This is the straight arm that turns a steering servo's torque into pull on the steering link. It is fixed to a brass hub: from the arm's underside the hub has a diamond-knurled band 8 mm across and 1.6 mm high, then a plain ring 7.1 mm across up to 2.6 mm, and below the arm a 10.8 mm flange. The link's fixing needs 1.5 mm holes on both sides, the nearest at most 9 mm from the axis and the farthest at least 17 mm. The torque reaches 0.79 N·m, in a dusty car that takes knocks. At assembly the arm is held while the screw that fixes the hub to the servo's shaft is tightened to 1 N·m. Output is 20,000 a year.

Glass-filled nylon, PA6-GF30, is tough enough for knocks, and slight swelling does no harm here. The arm is injection moulded straight over the finished hub. The plastic fills the knurl, whose diamonds carry the torque and keep the hub from pulling out downwards. The flange and the step from 8 to 7.1 mm stop it upwards.

Holes at 8, 13.8 and 19.6 mm on each side give three steering ratios. The arm is 46.5 mm long, which leaves 2.9 mm of plastic beyond the last hole.

The weakest place is beside the hub, where the 11.4 mm width leaves 1.7 mm on each side. Taking the full 1 N·m of the screw's tightening as bending there gives 1000 N·mm / 37 mm³ = 27 MPa, low for this material; the servo's own 0.79 N·m gives 21 MPa. The sides draft by 1° and the upper edge is rounded by 0.25 mm.

The part in CadQuery (millimetres):

```python
"""Horn."""

import cadquery as cq

EDGE_BREAK = 0.1
HORN_L = 46.5
HORN_W = 11.4
HORN_T = 2.6
HORN_EDGE_R = 0.25
HORN_HOLE_D, HORN_HOLE_RADII = 1.5, (8, 13.8, 19.6)
HUB_RING_D = 7.1
HUB_KNURL_D = 8
HUB_KNURL_H = 1.6

horn = (
    cq.Workplane("XY")
    .slot2D(HORN_L, HORN_W)
    .extrude(HORN_T, taper=1)
    .faces(">Z")
    .edges()
    .fillet(HORN_EDGE_R)
    .faces(">Z")
    .workplane()
    .pushPoints([(s * r, 0) for r in HORN_HOLE_RADII for s in (-1, 1)])
    .cskHole(HORN_HOLE_D, HORN_HOLE_D + 2 * EDGE_BREAK, 90)
    .faces("<Z")
    .workplane()
    .cboreHole(HUB_RING_D, HUB_KNURL_D, HUB_KNURL_H)  # room for the hub, which is moulded in
)

result = horn
```
